At the root of a drone's detachable front wing, 195.5 mm from the aircraft's centreline, a rib must pass the spar's load into two tubes that slide over the fuselage's wing bars. Measured in mm aft and up from the main tube's axis, the Ø28 tubes are at 0/0 and 105/-12, the Ø24 spar is at -30/-4 and sweeps 13° forward as it runs outboard, and a connector with a Ø22 back sits at 53/2 on two M3 screws 37 apart fore and aft. The skins leave heights of about -25 to 65 at the spar, -34 to 62 at the aft tube and -38 to 48 at 175 aft, where the fuselage's side ends the room; the spar presses with about 6.5 kN at ultimate load, and 80 ribs are needed a year.

The spar's 6.5 kN has to cross to tubes, and the nearer seat begins only about 3.4 mm from the spar's hole, so the narrow metal between the holes decides the material. I estimate 360 to 430 MPa there, still to be proved on a loaded wing. That is beyond 6061, so the rib is 7075, 3 mm thick and milled: a laser would leave fine cracks in this alloy's edges, just where the neck between the holes is stressed most. Bearing under the spar is 6,500 / (24 × 3) = 90 MPa.

The outline fills the height between the skins and is bonded to both. Windows ahead of the spar and behind the aft tube save mass. Between them, the only window, 150 × 28 mm, lies above the tubes, at least 11 mm from their seats and the connector's.

The tubes' holes have 0.1 mm of adhesive all round. The spar's hole is a short slot, because the swept tube passes through at an angle. The connector's M3 threads are tapped straight into the plate.

The part in CadQuery (millimetres):

```python
"""Front inner root rib."""

import math
import cadquery as cq


class Panel:
    """A wing or fin: x along the chord, y along the span, z through the thickness."""

    def __init__(self, at, rows, rounds):
        self.at = at
        self.rows = rows  # station, leading edge, trailing edge, % of the chord above and below it
        self.rounds = rounds  # share of the chord over which the upper and the lower side are curved


class Wing:
    """What lies inside a wing."""

    def __init__(self, panel, joiners, sleeve, plug, spar, tubes, lengths, doublers):
        self.panel = panel
        self.joiners = joiners  # (x, z) in the airframe
        self.sleeve = sleeve  # from y to y
        self.plug = plug  # x, z in the airframe
        self.spar = spar  # x and z at station 0, and their drift for each mm of span
        self.tubes = tubes  # stations at which root, mid and tip spar begin
        self.lengths = lengths  # of root and mid spar, which lie one inside the other
        self.doublers = doublers  # first station and length of each tube over the root spar, from the inside out


BOND = 0.1  # adhesive line between cut faces
SKIN_BOND = 0.16
LENGTH = 2566
HULL = [  # x, half width
    (0, 0), (25, 44), (80, 82), (170, 121), (300, 159),
    (500, 194), (750, 210), (1000, 211), (1300, 198),
    (1600, 176), (1900, 149), (2200, 122), (LENGTH, 90)]
SKIN = 1.5
TRAIL = 0.6  # half the trailing edge
FRONT_PANEL = Panel(cq.Location((0, 0, 475)) * cq.Location((0, 0, 0), (1, 0, 0), -2.6) * cq.Location((0, 0, 0), (0, 1, 0), 5), (
    (100, 156, 960, 12, 2.4), (195, 183, 835, 13, 2.9), (250, 191, 680, 13.5, 3.6), (320, 192, 548, 13.5, 4.5), (400, 182, 455, 12, 5.2),
    (470, 167, 402, 10.4, 5.5), (540, 150, 375, 9.5, 5.5), (700, 110, 325, 9.5, 5.5), (1020, 30, 225, 9.5, 5.5), (1340, -50, 125, 9.5, 5.5),
    (1580, -110, 50, 9.5, 5.5), (1665, -130, 25, 9.5, 5.5), (1720, -117, 12, 9, 5), (1758, -68, 5, 6.5, 4), (1776, -18, 4, 1, 1)), (0.8, 0.28))
FRONT = Wing(FRONT_PANEL, ((305, 450), (410, 438)), (188, 318), (358, 452), (322, 4.4, -0.236, -0.0003), (188, 188, 990), (780, 1060), ((208, 370),))
SLEEVE = (28, 1.4)
SPARS = ((24, 1.9), (20, 1.9), (16, 1))  # root, mid and tip tube, of a telescoping series in carbon
DOUBLERS = ((28, 1.9), (32, 1.9), (36, 1.9))
PLUG_BACK = 22
PLUG_SCREWS = 37
ROOT_RIB = 3
RIB_RIM = 4
SLEEVE_END = 7.5
ROOT_WINDOW = ((37, 40), 150, 28, -4)  # over the tubes in an inner root rib: from the main joiner, length, height, slope


def through(rows, at):
    """The values at a station, on a smooth curve through the rows that never overshoots them."""
    k = max(0, min(len(rows) - 2, sum(row[0] <= at for row in rows) - 1))
    step = rows[k + 1][0] - rows[k][0]
    t, values = (at - rows[k][0]) / step, []
    for i in range(1, len(rows[0])):
        spans = [(rows[j + 1][0] - rows[j][0], rows[j + 1][i] - rows[j][i]) for j in (max(k - 1, 0), k, min(k + 1, len(rows) - 2))]
        p, q = (3 * (g + h) / ((2 * h + g) * g / a + (h + 2 * g) * h / b) if a * b > 0 else 0 for (g, a), (h, b) in zip(spans, spans[1:]))
        values.append((1 + 2 * t) * (1 - t) ** 2 * rows[k][i] + t * t * (3 - 2 * t) * rows[k + 1][i] + step * t * (1 - t) * ((1 - t) * p - t * q))
    return values


def spaced(a, b, count):
    return [a + (b - a) * k / count for k in range(count + 1)]


def crossing(function, a, b, halvings=26):
    """Where the function passes through zero between a and b."""
    sign = function(b) > 0
    for _ in range(halvings):
        a, b = (a, (a + b) / 2) if (function((a + b) / 2) > 0) == sign else ((a + b) / 2, b)
    return (a + b) / 2


def facing(point, way, across):
    """The place at a point whose z axis looks that way."""
    return cq.Location(cq.Plane(point, across, way))


def hull_half_width(x):
    return through([(math.sqrt(row[0]), row[1]) for row in HULL], math.sqrt(x))[0]


def chord(panel, station):
    return through(panel.rows, station)


def camber(share, rounded):
    """The aerofoil's side: an elliptic nose that runs out into a straight line to the trailing edge."""
    return (1 - share) * math.sqrt(1 - max(0, 1 - share / rounded) ** 2)


CRESTS = {rounded: max(camber(share, rounded) for share in spaced(0, 1, 200)) for rounded in FRONT_PANEL.rounds}


def foil(panel, face, station, x):
    """The height of the upper (face 1) or lower (face -1) side at x."""
    lead, trail, *percent = chord(panel, station)
    rounded = panel.rounds[face < 0]
    share = max((x - lead) / (trail - lead), 0)
    return (trail - lead) * percent[face < 0] / 100 * camber(share, rounded) / CRESTS[rounded] + TRAIL * share


def foil_z(panel, face, x, station, depth=0.0):
    """z of that side of a panel, or of the surface that lies depth under it."""
    def height(a, b):
        return foil(panel, face, b, a)
    a, b, drop = x, station, 0
    for _ in range(5 if depth else 0):
        p, q = (height(a + 0.1, b) - height(a - 0.1, b)) / 0.2, (height(a, b + 0.1) - height(a, b - 0.1)) / 0.2
        drop = depth / math.hypot(1, p, q)
        a, b = x - p * drop, station - q * drop
    return face * (height(a, b) - drop)


def on_spar(wing, station):
    """The place on a wing's spar whose z looks along it, outboard."""
    x, z, sweep, rise = wing.spar
    return facing((x + sweep * station, station, z + rise * station), (sweep, 1, rise), (1, -sweep, 0))


def headroom(panel, place, thickness):
    """For a plate in the x-z plane of that place: the function that gives its lowest and highest z between the skins."""
    corners = cq.Plane(place)

    def reach(face, x, y):
        z = 0
        for _ in range(3):
            a, b, c = corners.toWorldCoords((x, y, z)).toTuple()
            z += foil_z(panel, face, a, b, SKIN + SKIN_BOND) - c
        return face * z
    return lambda x: [face * min(reach(face, x, way * thickness / 2) for way in (-1, 1)) for face in (-1, 1)]


def stretch(room, nose, tail):
    """From where to where a rib stands so high."""
    def height(x):
        low, high = room(x)
        return high - low
    return [round(crossing(lambda x: height(x) - least, 0, far, 10)) for least, far in ((nose, -500), (tail, 500))]


def upright(thickness):
    """The sketch plane on the outboard side of an upright plate, which grows from it inboard."""
    return cq.Workplane("XZ", origin=(0, thickness / 2, 0))


def fitted_plate(room, span, thickness):
    xs = [span[0] + (span[1] - span[0]) * t ** 1.5 for t in spaced(0, 1, 10)]
    rooms = [room(x) for x in xs]
    bottom, top = ([(x, z[k]) for x, z in zip(xs, rooms)] for k in (0, 1))
    return (
        upright(thickness)
        .spline(bottom)
        .lineTo(*top[-1])
        .spline(top[::-1])
        .close()
        .extrude(thickness)
    )


def solid_rib(room, span, place, thickness, tubes, corner=2.5):
    """A rib with a seat for each tube (place, diameter), and windows ahead of the tubes and behind them."""
    posts, lit = [], stretch(room, 2 * (RIB_RIM + corner) + 3, 2 * (RIB_RIM + corner) + 1)
    rib = fitted_plate(room, span, thickness)
    for tube, d in tubes:
        axis = cq.Plane(place.inverse * tube)
        way = axis.zDir * (1 / axis.zDir.y)
        x, _, z = (axis.origin - way * axis.origin.y).toTuple()
        slant = thickness * math.hypot(way.x, way.z) + d * (way.Length - 1)
        seat = rib.pushPoints([(x, z)])
        if slant > BOND / 2:
            seat = seat.slot2D(slant + d + 2 * BOND, d + 2 * BOND, math.degrees(math.atan2(way.z, way.x)))
        else:
            seat = seat.circle(d / 2 + BOND)
        rib = seat.cutBlind(thickness)
        posts.append((x - d / 2 - RIB_RIM - 1, x + d / 2 + RIB_RIM + 1))
    post = (min(posts)[0] - RIB_RIM, max(posts)[1] + RIB_RIM)
    first, last = max(lit[0], span[0] + 2 * RIB_RIM), min(lit[1], span[1] - 2 * RIB_RIM)
    ends = [first, *(max(first, min(round(x), last)) for x in post), last]
    for a, b in zip(ends[::2], ends[1::2]):
        if b - a > 14:
            window = (
                upright(thickness)
                .polyline([(x, room(x)[k] + RIB_RIM * (1 - 2 * k)) for x, k in ((a, 0), (b, 0), (b, 1), (a, 1))])
                .close()
                .extrude(thickness)
                .edges("|Y")
                .fillet(corner)
            )
            rib = rib.cut(window)
    return rib


def spar_at(wing, station):
    """The thickest spar tube there: place and diameter."""
    spans = (*zip(wing.tubes, (*wing.lengths, math.inf)), *wing.doublers)
    return on_spar(wing, station), max(d for (d, _), (start, length) in zip(SPARS + DOUBLERS, spans) if start <= station < start + length - 20)


def across(x, y, z):
    """The place in the airframe whose z looks to starboard and whose x looks aft."""
    return facing((x, y, z), (0, 1, 0), (1, 0, 0))


def inner_root_rib(wing):
    """It carries the spar's load over into both sleeves, and holds the plug."""
    main_x, main_z = wing.joiners[0]
    station = wing.sleeve[0] + SLEEVE_END
    into = wing.panel.at.inverse
    place = into * cq.Location((main_x, station, main_z))
    room = headroom(wing.panel, place, ROOT_RIB)
    clear = lambda x: room(x) if hull_half_width(max(main_x + x, 1)) < station - 4 else (0, 0)
    tubes = [spar_at(wing, station), *((into * across(x, 0, z), SLEEVE[0]) for x, z in wing.joiners)]
    x, z = (a - b for a, b in zip(wing.plug, wing.joiners[0]))
    window_at, *window = ROOT_WINDOW
    return (
        solid_rib(room, stretch(clear, 14, 6), place, ROOT_RIB, tubes)
        .pushPoints([(x, z)])
        .circle(PLUG_BACK / 2 + 0.2)
        .cutBlind(ROOT_RIB)
        .pushPoints([(x - PLUG_SCREWS / 2, z), (x + PLUG_SCREWS / 2, z)])
        .circle(1.5)  # M3
        .cutBlind(ROOT_RIB)
        .pushPoints([window_at])
        .slot2D(*window)
        .cutBlind(ROOT_RIB)
    )


result = inner_root_rib(FRONT)
```
